We need the lower spring of a prosthetic foot, 1000 a year. It lies along the sole, takes the heel's landing and leads the load to the ball.

Datum is the ankle axis: x to the back, y to the inner side, z up. The space for it has its top at z = -68.

- The main spring lies on it from x = -72 to -101, 32 mm wide about y = -4. It has four M4 threads at x = -84 and -95, y = -4 ± 6.5.
- A soft wedge, 20 mm wide about y = -4, stands above it from x = 0 to 27, and is not fixed to it. It is polyurethane of 80 Shore A, on average 22 mm long and 37 mm high.
- A rubber foot encloses all. Outside it is 74 mm wide at the ball and 51 at the heel, reaches x = 49, and has its sole at z = -77. Its toes turn up.

Loads: 1300 N on the heel at each step, and 2240 N once on the ball, at x = -102. Damp is likely.

The heel must sink with the wedge at every step, so this blade should bend easily and last. Spring steel is laser-cut flat, and the toe is then rolled.

From the main spring to the wedge's middle is a free length of about 86 mm. There each millimetre of heel travel bends a 3 mm blade with 3 × 206,000 × 3 / (2 × 86²) = 125 MPa. At 5 mm thickness it would be 209. So 3 mm it is, with no slots or holes in the part that bends. Its life is to be tested.

With a modulus of about 10 MPa the wedge gives 10 × 22 × 20 / 37 = 119 N/mm, and the blade, some 30 mm wide, adds 206,000 × 30 × 3³ / (4 × 86³) = 66. So 1300 N sink the heel by about 7 mm, and bend the blade with 7 × 125 = 875 MPa at every step. Steel as the laser leaves it won't bear that for long. After rolling, the blade must be hardened and tempered to about 46 HRC, its edges rounded and its faces shot-peened. Even then little is in hand, so the life test decides. A 5 mm blade would see less at this load, about 640 MPa, but the heel would sink only 3 mm and land hard, so the blade stays at 3 mm.

Blackening alone would hardly keep the damp off, and rust pits would start cracks. So the blade gets a zinc-flake coating, about 0.01 mm thick and put on after the peening. It is of a kind that cures at about 200 °C, as much more heat would undo some of the peening. Electroplating won't do, as it can make hard steel brittle.

The blade is 28 mm wide with a rounded end at the heel, and widens to 38 mm at the ball to spread the load there. It runs flat from x = 33 to -102, curves up by 20 degrees on a 40 mm radius, and ends in a 14 mm flat tip that follows the toes.

Four M4 holes are countersunk from below, so no screw head presses into the rubber sole.

The part in CadQuery (millimetres):

```python
"""Sole blade. It leads the heel, and bends with the cushion at every step.
Spring steel, hardened and tempered to 46 HRC, shot-peened, and then zinc-flake coated"""

import math
import cadquery as cq

SUNK_HEAD = {2: 4.5, 3: 6.7, 4: 9, 5: 11.2}  # ISO 10642
BLADE_BEND = 40
SOLE_BLADE, SOLE_Z, SOLE_HEEL, SOLE_BALL, TOE_SPRING, TOE_FLAT, SOLE_Y = 3, -71, 33, -102, 20, 14, -4
SOLE_WIDTHS = [(SOLE_HEEL, 14, 13), (-40, 15.5, 100), (SOLE_BALL + 26, 19, 60)]  # x, half width, corner radius
SOLE_TIP = [(0, SOLE_WIDTHS[-1][1]), (-TOE_FLAT, 13, 6)]
BLADE_SCREWS = [(x, way * 6.5) for x in (-84, -95) for way in (-1, 1)]  # y from the middle of the blade
SCREW = 4


def outline(workplane, points):
    """A closed wire from its corners, the first one sharp. A third number rounds that corner."""
    corners = [cq.Vector(p[0], p[1]) for p in points]
    wire = workplane.moveTo(corners[0].x, corners[0].y)
    for k, (p, here) in enumerate(zip(points[1:], corners[1:]), 1):
        if len(p) == 2:
            wire = wire.lineTo(here.x, here.y)
            continue
        a = (corners[k - 1] - here).normalized()
        b = (corners[(k + 1) % len(points)] - here).normalized()
        back = p[2] / math.tan(a.getAngle(b) / 2)
        start, end = here + a * back, here + b * back
        wire = wire.lineTo(start.x, start.y).tangentArcPoint((end.x, end.y), relative=False)
    return wire.close()


def both_halves(half):
    """The corners of an outline in x and y, from those of one half."""
    return half + [(p[0], -p[1], *p[2:]) for p in half[::-1]]


SOLE_TOP = SOLE_Z + SOLE_BLADE


def sole_form():
    """From the heel to the toes, where it curves up."""
    wide = SOLE_WIDTHS[-1][1]
    flat = outline(
        cq.Workplane("XY", origin=(0, SOLE_Y, SOLE_Z)),
        both_halves([(SOLE_BALL, wide)] + SOLE_WIDTHS[::-1]),
    ).extrude(SOLE_BLADE)
    bend = (
        cq.Workplane("YZ", origin=(SOLE_BALL, SOLE_Y, SOLE_Z))
        .rect(2 * wide, SOLE_BLADE, centered=(True, False))
        .revolve(TOE_SPRING, (0, SOLE_BLADE + BLADE_BEND), (1, SOLE_BLADE + BLADE_BEND))
    )
    tip = (
        outline(cq.Workplane("XY", origin=(0, 0, -BLADE_BEND - SOLE_BLADE)), both_halves(SOLE_TIP))
        .extrude(SOLE_BLADE)
        .rotate((0, 0, 0), (0, 1, 0), TOE_SPRING)
        .translate((SOLE_BALL, SOLE_Y, SOLE_TOP + BLADE_BEND))
    )
    return flat.union(bend).union(tip)


underside = cq.Workplane(cq.Plane(origin=(0, SOLE_Y, SOLE_Z), xDir=(1, 0, 0), normal=(0, 0, -1)))

result = (
    sole_form()
    .copyWorkplane(underside)
    .pushPoints(BLADE_SCREWS)
    .cskHole(round(SCREW * 1.1, 1), SUNK_HEAD[SCREW], 90)
)
```
